A touch panel sits in the front of a kitchen machine and has to be pulled back on to its foam gasket, so that splashes stay out. Design what pulls it, from behind.

- The plastic front is 3 mm thick with a 119 × 93 mm cut-out, and flat for 6 mm beyond it.
- The panel's case passes through. With the gasket squeezed from 1.5 to 1 mm, its back lies 23 mm behind the rear face of the front.
- The back has two M4 threads, 8 mm deep, 40 mm to each side of centre at mid-height. A cable leaves 30 mm to the right and 33 mm above centre.
- Pull: at least 150 N in all, the same on every machine without a torque setting.
- Yearly need: 500.

The pull should come from a fixed deflection, not from how hard someone turns a screw. So the clamp is a spring bridge, laser-cut and bent from 1.5 mm 304.

Its legs stand on the plastic front with their inner faces 126 mm apart, clear of the cut-out. They hold the back plate 25.3 mm off the front, while the panel's back lies at 23 mm. Two shoulder screws close part of that 2.3 mm and bend the plate.

The plate is 40 mm wide, so I = 11.25 mm⁴. With shorter legs, which held it at 24 mm, plain M4 screws would have 1 mm to close. Were it free to bow between the screws, each would pull 6 × 193,000 × 11.25/(23² × (3 × 126 − 4 × 23)) = 86 N, or 172 N in all. At the 4.5 mm screw holes the stress would be 86 × 23/13.3 = 149 MPa.

But it is not free: its middle would move 1.73 mm, and the panel's back stops it at 1 mm, when the screws have closed only 0.58 mm and pull 50 N each. Turned further, they press the plate flat, toward 3 × 193,000 × 11.25/23³ = 535 N a side and 925 MPa, and 304 yields at about 210 MPa. So plain screws would miss the need for the same pull without a torque setting.

The shoulder screws have a 5 mm shoulder 3 mm long, a 10 mm head and an M4 × 6 thread, and pass through 5.5 mm holes. The shoulders stop on the panel, and the heads hold the plate sprung by 0.8 mm but free to tilt. It bears on their outer edges, 18 mm from the legs, so each pulls 0.8 × 6 × 193,000 × 11.25/(18² × (3 × 126 − 4 × 18)) = 105 N, or 210 N in all, at 105 × 18/12.9 = 147 MPa. The middle then moves 1.7 mm and stays 0.6 mm off the panel.

At 40 mm the plate also ends 20 mm above centre and leaves the cable free.

The model, in CadQuery:

```python
"""Screen clamp. Its legs stand on the plastic front and its back stands off the touch panel, for the screws to spring it and draw the panel on to its gasket.
z = 0 is the rear face of the back plate, and the legs point to +z, toward the front"""

import cadquery as cq

SKIN = 3
SCREEN_DEEP = 27
GASKET = 1
SHOULDER = 3  # length of the screws' 5 mm shoulders, which stop on the panel
CLAMP_DRAW = 0.8  # how far the screws' heads spring the plate

CLEAR = {3: 3.4, 4: 4.5, 5: 5.5, 6: 6.6, 8: 8.5}  # clearance holes; a tapped hole is drawn at its major diameter

t = 1.5
length = 2 * (61.5 + 2 * t)  # over the legs
height = SCREEN_DEEP - GASKET - SKIN + SHOULDER + CLAMP_DRAW

# the space between the legs, with the inside radius of the bends
inside = (
    cq.Workplane("XY", origin=(0, 0, t))
    .box(length - 2 * t, 40, height - t, centered=(True, True, False))
    .edges("|Y and <Z")
    .fillet(t)
)

clamp = (
    cq.Workplane("XY")
    .box(length, 40, height, centered=(True, True, False))
    .edges("|Y and <Z")
    .fillet(2 * t)
    .cut(inside)
    .edges("|X and >Z")
    .fillet(2)
    .faces("<Z")
    .workplane(origin=(0, 0, 0))
    .pushPoints([(-40, 0), (40, 0)])
    .hole(CLEAR[5])  # the shoulders pass through
)

result = clamp
```
